- Holds two throwing-wheel motors on the side of a ball barrel and keeps their spacing.
- Datum: midway between the motors, on the barrel's seat; x to the back, y along the line of motors.
- Motors at y = ±41.5: M3 holes 16 mm apart along x, 19 along y. With its wheel each weighs about 80 g.
- Barrel pads for 2.9 mm screws: x = 19 and -12, y = ±15.
- An infrared ball beam crosses the seat at (-12, 0). Three leads run over the part near (7.5, 0) and must be held.
- Room: the seat lies 27 mm from the barrel's axis, inside a ring of 66.5 mm radius. A gear's face stands at x = 26.
- The wheels are not balanced and turn at up to 9,000 rpm, 150 Hz.
- 3,000 a year.

Stiffness against 150 Hz sets the thickness. Each motor overhangs its screws by 26.5 mm, and the 30 mm of plate between the pads bends with it. With 3 mm aluminium about 35 mm wide, stiffness is 70,000 x 79 / (26.5³ / 3 + 26.5² x 30 / 2) = 330 N/mm. With 80 g that gives some 320 Hz. The motors' mass also stands off the plate, with a radius of gyration of some 23 mm about it, so they rock: 70,000 x 79 / (26.5 + 30 / 2) = 133,000 N mm per radian gives some 280 Hz. Together that makes 1 / √(1/320² + 1/280²) = 210 Hz, only 1.4 times the wheels' 150 Hz. The pads will give a little and lower it further. The margin is narrow, so the plate is to be tested on its barrel up to 9,000 rpm before its thickness is settled.

The piece stays flat, so laser cutting does it all, and tumbling takes the edges off. The outline is 40 mm wide between the pads and runs to round ends of 15 mm radius about the motors. Its far corner lies √(30² + 56.5²) = 64 mm from the barrel's axis, inside the 66.5 mm ring.

Motor screws have 3.3 mm holes and the pads 3.2. A 4.5 mm hole passes the beam, and two 3.5 mm holes, 10 mm apart, take a cable tie over the leads.

The part in build123d (millimetres):

```python
"""Motor plate."""

from build123d import *

MEDIUM = 2.9
TIE_HOLE = 3.5
WHEEL_V = 43
WHEEL_D = 46
WHEEL_GAP = 37
WHEEL_Z = (WHEEL_D + WHEEL_GAP) / 2
PLATE_T = 3
PLATE_V = (24, 55)
PLATE_Z = 15
PLATE_TIE_V, PLATE_TIE_SPAN = 35.5, 10
OUTRUNNER_HOLES = [(8, 0), (-8, 0), (0, 9.5), (0, -9.5)]


def figure(steps):
    """A flat face through points; a pair of points is an arc through the first to the second."""
    here, edges = Vector(steps[0]), []
    for step in [*steps[1:], steps[0]]:
        arc = isinstance(step[0], tuple)
        there = Vector(step[1] if arc else step)
        if (there - here).length > 1e-6:
            edges.append(Edge.make_three_point_arc(here, Vector(step[0]), there) if arc else Edge.make_line(here, there))
        here = there
    face = Face(Wire(edges))
    return face if face.normal_at().Z > 0 else -face


def motor_plate_holes():
    """(x, y, d) about the middle between the wheels; x points to the back."""
    motors = [(x, y + s * WHEEL_Z, d) for s in (1, -1) for (x, y), d in [((0, 0), 7), *((p, 3.3) for p in OUTRUNNER_HOLES)]]
    tie = [(WHEEL_V - PLATE_TIE_V + s * PLATE_TIE_SPAN / 2, 0, TIE_HOLE) for s in (1, -1)]
    return motors + tie + [(WHEEL_V - v, z, MEDIUM + 0.3) for v in PLATE_V for z in (PLATE_Z, -PLATE_Z)] + [(WHEEL_V - PLATE_V[1], 0, 4.5)]


def motor_plate_outline():
    r, back, front = 15, WHEEL_V - PLATE_V[0] + 4.5, WHEEL_V - PLATE_V[1] - 4.5
    waist = PLATE_Z + 5
    return figure([(back, -waist), (back, waist), (r, WHEEL_Z), ((0, WHEEL_Z + r), (-r, WHEEL_Z)), (front, waist), (front, -waist), (-r, -WHEEL_Z), ((0, -WHEEL_Z - r), (r, -WHEEL_Z))])


with BuildPart() as plate:
    with BuildSketch():
        add(motor_plate_outline())
        for x, y, d in motor_plate_holes():
            with Locations((x, y)):
                Circle(d / 2, mode=Mode.SUBTRACT)
    extrude(amount=PLATE_T)

result = plate.part
```
